Please design the piece that keeps two taper roller bearings apart on a vertical spindle, where a handling arm turns by hand.

The spindle is 44.98 mm in diameter. The bearings are 30209: 45 mm bore, 20.75 mm wide over all, with inner rings 19 mm wide. Their outer rings stand back to back, 13 mm apart. The inner rings' facing ends are about 55 mm across. The lugs of two circlips, which turn with the arm, come in to a diameter of 68 mm.

A nut clamps both inner rings and this piece against a shoulder; count on 20 kN. The clamped length sets the bearings' end play, and the rings vary a little from set to set. Greased and sealed. We build 300 a year.

Length comes first, because it sets the end play. Each inner ring stops 20.75 - 19 = 1.75 mm short of its outer ring's back, so the gap is 13 + 2 × 1.75 = 16.5 mm. That is with both bearings at their nominal widths. A 30209 may be 0.2 mm wider over all and its inner ring 0.12 mm narrower, so a pair can need 2 × 0.32 = 0.64 mm more. A ring of 16.5 mm would be too short for such a pair; the nut would clamp the rollers instead of the ring, and the bearings would bind. So the ring is made 17.5 mm long, which is 0.36 mm more than the widest gap of 17.14 mm. It is faced down to suit the bearings when they are fitted, and the faced end gets its 0.4 mm chamfers again.

The outside is 54 mm, and it stays 7 mm clear of the circlips' lugs. At 55 mm it would support the whole end of each inner ring, but bearing catalogues allow a shoulder of only 54 mm at this end of a 30209, to keep it off the cage. The bore is 45.5 mm, which slides over the spindle without locating on it; the bearings do that.

After 0.4 mm chamfers the end faces keep about 540 mm², so 20 kN presses them with 37 MPa. S355 tube carries that easily and leaves little to turn away. The chamfers also keep burrs from holding a ring off its face. Blackening adds almost nothing to the length, and grease does the rest.

The part in build123d (millimetres):

```python
"""Slew spacer."""

from build123d import *

SLEW_BEARING = dict(bore=45, od=85, width=20.75, cone=19, cup=16, corner=1.5, roller=9.4, angle=14.93, lean=13.06, apex=-129.4, slant=143.8)  # 30209
ELBOW_BEARING = dict(bore=30, od=55, width=17, cone=17, cup=13, corner=1, roller=5.9, angle=16, lean=14.06, apex=-76.8, slant=87.4)  # 32006
HANGER_ROD_END = dict(bore=16, ball=28.6, wide=21, eye=38, eye_wide=15, reach=64, tapped=28, neck=22, flats=22)  # ISO 12240-4, M16
SEAT_FIT = 0.02
EDGE_BREAK = 0.4
SPINDLE_COLLAR_H = 14.25
HUB_GAP = 3
HUB_SHOULDERS = (32, 45)  # the backs of the cups
UPPER_CONE = HUB_GAP + HUB_SHOULDERS[1] + SLEW_BEARING["width"]  # its back, over the column's top
SLEW_SPARE = 1  # the slew spacer is made so much longer than the nominal gap, to be faced down
HOUSING_L = 165
HOUSING_Z = 1778
HOUSING_SEAT = 31  # from each end to the back of its cup
JOURNAL_D = 38  # the seals run on it
UPPER_RAIL_Z = 1947
UPPER_CONE_Z = HOUSING_Z + HOUSING_L - HOUSING_SEAT + ELBOW_BEARING["width"]
BOOM = 40
FORK_FLOAT = 0.6
EYE_PIN_D = 16
UP = (Align.CENTER, Align.CENTER, Align.MIN)
RINGS = {
    "slew spacer": (54, SLEW_BEARING["bore"] + 0.5, UPPER_CONE - SPINDLE_COLLAR_H - 2 * SLEW_BEARING["cone"] + SLEW_SPARE),  # faced to the bearings' end play at fitting
    "elbow spacer": (35, ELBOW_BEARING["bore"] + 1, HOUSING_L - 2 * HOUSING_SEAT),  # faced to the bearings' end play at fitting
    "elbow collar": (JOURNAL_D - SEAT_FIT, ELBOW_BEARING["bore"] + 0.1, UPPER_RAIL_Z - UPPER_CONE_Z),
    "ball spacer": (20, EYE_PIN_D + 0.2, (BOOM - HANGER_ROD_END["wide"] - FORK_FLOAT) / 2),
}


def ring(outside, bore, length):
    with BuildPart() as part:
        Cylinder(outside / 2, length, align=UP)
        Hole(bore / 2)
        chamfer(part.edges().filter_by(GeomType.CIRCLE), EDGE_BREAK)
    return part.part


result = ring(*RINGS['slew spacer'])
```
